Contact speed in this fuse switch must not depend on the operator, so the toothed piece between spring drive and contact slide may start only after the spring has passed dead centre. It turns freely on a 14 mm shaft, in a space 8.4 mm wide; a 14 mm drive pin, 60 mm from the shaft, swings 30 degrees either side of dead centre and must move a rack by 26 mm each way. The rack's pitch line lies 80 mm from the shaft, with module 2.5, 20 degrees pressure angle and teeth thinned by 0.4 mm. The spring gives up to 425 N at the rack, and against a welded contact the hand can add 250 × 193 / 80 = 603 N; 3,000 a year.

Lost motion gives the delay. A 26 mm stroke at 80 mm radius is 18.6 degrees, while the drive pin swings 60, so an arc slot lets the pin run free for the rest. It meets the slot's end some 11 to 12 degrees past dead centre, when the spring is already driving.

Seven teeth are enough: the stroke uses 3.3 pitches, and the others keep the mesh full at both ends. With 1,030 N on the tip of one tooth, the root sees 1,030 × 5.6 / 43 = 134 MPa, which S355 at 8 mm thickness carries with reserve for the blow. That thickness also fills the space with 0.4 mm to spare.

Teeth, slot and outline are cut in one laser pass. The rack's thinned teeth allow for the cut flanks, so no hobbing is needed. The bore is reamed to 14.1 mm.

The body tapers towards the shaft to save moving mass, and keeps about 7 mm of steel round bore and slot ends.

CAD program (CadQuery, mm):

```python
"""Sector."""

from math import acos, cos, degrees, pi, radians, sin, tan
import cadquery as cq

PLAY = 0.3
THROW = 60
CRANK = 60
STROKE = 26
SHOULDER = 14
MODULE = 2.5
SECTOR_R = 80
SECTOR_T = 8
SECTOR_TEETH = 7
PRESSURE_ANGLE = 20


def polar(radius, angle, about=(0, 0)):
    return about[0] + radius * cos(radians(angle)), about[1] + radius * sin(radians(angle))


SECTOR_SWING = degrees(STROKE / SECTOR_R)
SECTOR_BORE = SHOULDER + 0.1


def both_sides(half):
    return half + [(-u, v) for u, v in reversed(half)]


def arc_slot(radius, middle, swing, pin, height):
    """A slot about the origin whose ends stop a pin after its swing."""
    half = swing / 2 - degrees(PLAY / radius)
    start, end, r = middle - half, middle + half, pin / 2 + PLAY
    return (
        cq.Workplane("XY")
        .moveTo(*polar(radius + r, start))
        .threePointArc(polar(radius + r, middle), polar(radius + r, end))
        .threePointArc(polar(r, end + 90, polar(radius, end)), polar(radius - r, end))
        .threePointArc(polar(radius - r, middle), polar(radius - r, start))
        .threePointArc(polar(r, start - 90, polar(radius, start)), polar(radius + r, start))
        .close()
        .extrude(height)
    )


root, base, pitch = SECTOR_R - 1.25 * MODULE, SECTOR_R * cos(radians(PRESSURE_ANGLE)), degrees(pi * MODULE / SECTOR_R)
involute = lambda r: degrees(tan(acos(base / r)) - acos(base / r))
flank = [polar(r, pitch / 4 + involute(SECTOR_R) - involute(r)) for r in (root - 0.5, SECTOR_R, SECTOR_R + MODULE)]
mirrored = [(u, -v) for u, v in flank]
tooth = (
    cq.Workplane("XY")
    .moveTo(*mirrored[0])
    .threePointArc(mirrored[1], mirrored[2])
    .lineTo(*flank[2])
    .threePointArc(flank[1], flank[0])
    .close()
    .extrude(SECTOR_T)
)

sector = (
    cq.Workplane("XY")
    .polyline(both_sides([(10, -14), (38, CRANK), (20, SECTOR_R)]))
    .close()
    .extrude(SECTOR_T)
    .edges("|Z").edges("<Y").fillet(10)
    .edges("|Z").edges("<X or >X").fillet(14)
    .intersect(cq.Workplane("XY").circle(root).extrude(SECTOR_T))
)
for i in range(SECTOR_TEETH):
    sector = sector.union(tooth.rotate((0, 0, 0), (0, 0, 1), 90 + pitch * (i - SECTOR_TEETH // 2)))

result = (
    sector
    .cut(cq.Workplane("XY").circle(SECTOR_BORE / 2).extrude(SECTOR_T))
    .cut(arc_slot(CRANK, 90, THROW - SECTOR_SWING, SHOULDER + 2 * PLAY, SECTOR_T))
)
```
